In a toy's gearbox this shaft joins the last gear to a crank through a slipping clutch. It turns at 82 rpm, greased. Heights are in mm from the floor of its lower bearing.

- Lower bearing: a blind 1.6 hole, from 0 to 3.7.
- A neighbouring gear's teeth pass 1.3 from the shaft's axis, from 4.0 to 6.0.
- Last gear: 1.6 bore, from 6.85 to 9.7. It must turn on the shaft when the clutch slips.
- Crank: a blind 1.45 bore, from 9.9 to 16.7, fixed to the shaft.
- The clutch spring pushes the gear down and the crank up with up to 9.8 N; the shaft must hold them together.
- A forced crank puts about 10 N sideways on the lower bearing.

Yearly need: 100,000.

The spring tries to part gear and crank, so the shaft needs a shoulder under the gear and a tight grip in the crank. At 100,000 a year, heading the shoulder up from wire wastes no metal, while turning would cut most of a 3.6 mm bar away.

The shaft is 1.5 mm across and 16.7 mm long. That runs freely in the 1.6 mm bores and presses into the crank's 1.45 mm one. Side load bends it most where it enters the crank: 10 N x 8 mm over 0.33 mm³ is about 240 MPa, which cold-drawn low-carbon steel bears.

The collar is 3.6 mm across and 0.6 mm thick, with its top at 6.85 mm. Its underside, at 6.25 mm, clears the passing gear by 0.25 mm; lower down the bare shaft clears the teeth by 0.55 mm. Both ends have 0.3 mm chamfers to lead them into their bores.

CAD program (FreeCAD, mm):

```python
"""Output shaft. Its z = 0 is the lower end; the upper end is knurled from z = 11.7 up to grip the crank, but drawn smooth here."""

import FreeCAD as App
import Part
from FreeCAD import Vector

OUTPUT_Z = (47.15, 50)
SHAFT_D = 1.5
SHAFT_Z = (40.3, 57)
SHAFT_COLLAR = 3.6
SHAFT_COLLAR_T = 0.6

collar = OUTPUT_Z[0] - SHAFT_Z[0]
shaft = Part.makeCylinder(SHAFT_D / 2, SHAFT_Z[1] - SHAFT_Z[0])
shaft = shaft.makeChamfer(0.3, [e for e in shaft.Edges if isinstance(e.Curve, Part.Circle)])
shaft = shaft.fuse(Part.makeCylinder(SHAFT_COLLAR / 2, SHAFT_COLLAR_T, Vector(0, 0, collar - SHAFT_COLLAR_T))).removeSplitter()

result = shaft
Part.show(result)
```
